- Job: the floor of the slot through which a driverless vehicle's safety scanner looks out. It hides the chassis and keeps dirt out of it.
- Datum: floor z = 0, vehicle middle x = y = 0, front toward -x.
- The outer cover is 1.5 mm thick and follows a rectangle of 800 x 570 with corner radius 70. Its upper edge lies at z = 142 back to x = -175, then rises at 40°.
- The slot's ceiling is at z = 198. The scanner's head hangs down to z = 165 at x = -335, and scans at z = 180.
- Two lugs with M4 threads at x = -300, y = ±148, tops at z = 157.5.
- A bulkhead stands at x = -95.
- It goes in from the front, before the scanner and the cover. No load but cleaning; indoors.
- 100 a year.

This is a shell about 300 x 565 mm in outline that carries nothing, so I vacuum form it from ABS over one raised tool. An injection mould of this size would never pay at 100 a year.

The wall is 2.5 mm. Resting on the lugs, that puts the floor at 160, 5 mm under the scanner's head. From the cover's edge at 142 a bevel climbs to the floor over 20 mm of depth, so the lower rim of the view stays open. Behind x = -175 the floor rises at 40°, like the cover's edge, and ends 1 mm under the ceiling.

An apron reaches down behind the cover to 132, which overlaps its edge by 10 mm and hides the trimmed rim. The apron leans in by 3°, to let the shell off the tool. The two holes are 5.5 mm for M4 screws, to allow for trimming and for the plastic's growth with heat.

The apron's rim clears the inside of the cover by 1.1 mm a side. Across 565 mm, ABS outgrows the steel cover by about 0.8 mm when both warm by 20 °C, and formed sheet can vary by as much. Together they take up to 0.8 mm a side, so with a close fit of 0.1 mm the cover would jam on the apron. The holes let the shell shift by 0.75 mm, so before its screws are tightened it is centred under the slot's ceiling, which must overhang it equally on both sides; the cover isn't on yet.

The model, in OpenSCAD:

```openscad
// Scanner sill.

$fn = 192;

LENGTH = 800;
WIDTH = 570;
CORNER = 70;
SKIN = 1.5;  // sheet of all covers and panels
// scanner slot: skirt's edge, sill, ceiling
SLOT_LOW = 142;
SLOT_FLOOR = 160;
SLOT_TOP = 198;
// where its ends start to rise, and how steeply
SLOT_KNEE = -175;
SLOT_SLOPE = 40;
SILL_LOW = 132;
SILL_END = -100;
SILL_WALL = 2.5;
SILL_BEVEL = 48;
SILL_DRAFT = 3;
SILL_AIR = 1.1;  // between the apron's rim and the inside of the cover, for heat and forming scatter
WALL_Y = 160;
SILL_LUG = 24;
SILL_SCREW_X = -300;
CLEAR = 5.5;  // M5
SIDES = [-1, 1];
eps = 0.5;

// The vehicle's outline, drawn in by the taper as it rises.
module plan(inset, z, height, taper) {
    r = CORNER - inset;
    hull()
        for (sx = SIDES, sy = SIDES)
            translate([sx * (LENGTH / 2 - CORNER), sy * (WIDTH / 2 - CORNER), z])
                cylinder(h = height, r1 = r, r2 = r - height * tan(taper));
}

SILL_SCREWS = [for (s = SIDES) [SILL_SCREW_X, s * (WALL_Y - SILL_LUG / 2)]];
SLOT_RISE = tan(SLOT_SLOPE);

// The bevelled floor between two stations along x.
module sill_floor(inset, from, to) {
    deep = 100;
    intersection() {
        plan(SKIN + SILL_AIR + 0.5 + inset / cos(SILL_BEVEL) - deep * tan(SILL_BEVEL),
             SLOT_LOW - deep, SLOT_FLOOR - inset - SLOT_LOW + deep, SILL_BEVEL);
        translate([from, -WIDTH, 0])
            cube([to - from, 2 * WIDTH, SLOT_TOP]);
    }
}

// The floor of the scanner slot with its bevel and its rising ends, so far inside the outer skin.
module sill_body(inset, low = SILL_LOW, end = SILL_END, top = SLOT_TOP - 1) {
    knee = SLOT_KNEE + inset * tan(SLOT_SLOPE / 2);
    draft = tan(SILL_DRAFT) * (low - SILL_LOW);
    intersection() {
        union() {
            sill_floor(inset, -LENGTH, knee);
            // sheared upwards from the knee
            multmatrix([
                [1, 0, 0, 0],
                [0, 1, 0, 0],
                [SLOT_RISE, 0, 1, -SLOT_RISE * knee],
                [0, 0, 0, 1]
            ])
                sill_floor(inset, knee - eps, end);
        }
        plan(SKIN + SILL_AIR + inset + draft, low, top - low, SILL_DRAFT);
    }
}

module sill_holes() {
    for (p = SILL_SCREWS)
        translate([p.x, p.y, SLOT_FLOOR - SILL_WALL - eps])
            cylinder(h = SILL_WALL + 2 * eps, d = CLEAR);
}

difference() {
    sill_body(0);
    sill_body(SILL_WALL, SILL_LOW - 1, SILL_END + 1, SLOT_TOP);
    sill_holes();
}
```
